Design the pressure-bearing lid that shuts the 300 mm mouth of a laboratory steam steriliser, at up to 135 °C and 0.26 MPa, where steam lifts it with 18.4 kN. Heights run from the plane of the six radial lock pins that hold it, 11.9 mm across and 60 degrees apart: it drops over a flange of 160 mm outer radius into a gutter of 170.5 mm inner radius, whose floor is 23 mm below; it must press down by about 1.5 mm a silicone lip that stands 33 mm above at 150 mm radius; and on top it takes a permanently fixed hinge hub, whose ring foot, 54 mm inside and 60 mm outside, sits 60.5 mm above. It swings 80 degrees about an axis 260 mm behind its centre and 10 mm below the pins, meets spilt media and ethanol, and is made 1,500 times a year.

Steam pressure sets the shape: a domed crown with a straight skirt for the pins. I draw it from 4 mm 304 stainless, which stands steam and media and welds to the hub, then polish it.

The crown has a 450 mm inner radius, so it carries 0.26 × 450 / (2 × 4) = 15 MPa. A 15 mm inner knuckle, nearly four times the thickness, joins it to the skirt and is gentle enough to draw. It is the most stressed place: the crown's edge slopes at 20 degrees and pulls it inward with 18,400 / (2π × 154 × tan 20°) = 52 N/mm. Taken as a ring load on a long 4 mm cylinder of 166 mm mean radius, that gives a moment of 52 × √(166 × 4) / (4 × 1.285) = 260 N·mm per mm and a bending stress of 6 × 260 / 4² = 98 MPa, against a yield strength of about 150 MPa at 135 °C. The six pins raise it locally, so the lid must pass a water pressure test before use.

The skirt's inner radius is 164 mm. That leaves 4 mm to the flange and 2.5 mm to the gutter's wall as the lid swings in. Its rim ends 21 mm below the pins, 2 mm above the gutter's floor.

Each pin takes 18.4 / 6 = 3.1 kN. Below its hole 14.7 mm of skirt remains, sheared on two planes at 3,070 / (2 × 14.7 × 4) = 26 MPa. The 12.5 mm holes are made after drawing, which would distort them.

The model, in FreeCAD:

```python
"""Pressure lid, its axis on z. z = 0 lies 44 mm above the plane of the lock pins.

PIN_Z, SKIRT_Z and KNUCKLE_Z are heights in the steriliser, and LINER_Z is the height there of z = 0.
"""

import math
import FreeCAD as App
import Part
from FreeCAD import Vector

EDGE_BREAK = 0.5
PIN_ANGLES = range(0, 360, 60)
PIN_Z = 921
PIN_D = 12
LINER_Z = 965
SKIRT_R, SKIRT_Z, KNUCKLE_Z, LID_KNUCKLE, CROWN_R, LID_T = 164, 900, 937, 15, 450, 4
SKIRT_HOLE, SKIRT_HOLE_BREAK = PIN_D + 0.5, 0.3
CROWN_CENTRE = KNUCKLE_Z - LINER_Z - math.sqrt((CROWN_R - LID_KNUCKLE) ** 2 - (SKIRT_R - LID_KNUCKLE) ** 2)
UP = Vector(0, 0, 1)
TO_RIGHT = Vector(1, 0, 0)


def arc(centre, start, end):
    """The short arc about centre from start to end."""
    middle = centre + (start + end - centre * 2).normalize() * (start - centre).Length
    return Part.Arc(start, middle, end).toShape()


def lid_form(out, rim=SKIRT_Z - LINER_Z):
    """What the pressure lid encloses, grown by out."""
    centre, knuckle = Vector(0, 0, CROWN_CENTRE), Vector(SKIRT_R - LID_KNUCKLE, 0, KNUCKLE_Z - LINER_Z)
    blend = centre + (knuckle - centre).normalize() * (CROWN_R + out)
    side, apex = Vector(SKIRT_R + out, 0, knuckle.z), Vector(0, 0, CROWN_CENTRE + CROWN_R + out)
    lines = Part.makePolygon([apex, Vector(0, 0, rim), Vector(SKIRT_R + out, 0, rim), side])
    profile = Part.Wire(lines.Edges + [arc(knuckle, side, blend), arc(centre, blend, apex)])
    return Part.Face(profile).revolve(Vector(), UP, 360)


lid = lid_form(LID_T).cut(lid_form(0))
rim_edges = [e for e in lid.Edges if e.BoundBox.ZMax < SKIRT_Z - LINER_Z + 0.1]
lid = lid.makeChamfer(EDGE_BREAK, rim_edges)

hole_z = PIN_Z - LINER_Z
hole = Part.makeCylinder(SKIRT_HOLE / 2, 4 * LID_T, Vector(SKIRT_R - 2 * LID_T, 0, hole_z), TO_RIGHT)
lid = lid.cut([hole.rotated(Vector(), UP, angle) for angle in PIN_ANGLES])
# the holes' rims, without the short seams through the wall
hole_edges = [
    e for e in lid.Edges
    if e.Length > 2 * LID_T and abs(e.CenterOfMass.z - hole_z) < SKIRT_HOLE / 2
]
lid = lid.makeChamfer(SKIRT_HOLE_BREAK, hole_edges)

result = lid
Part.show(result)
```
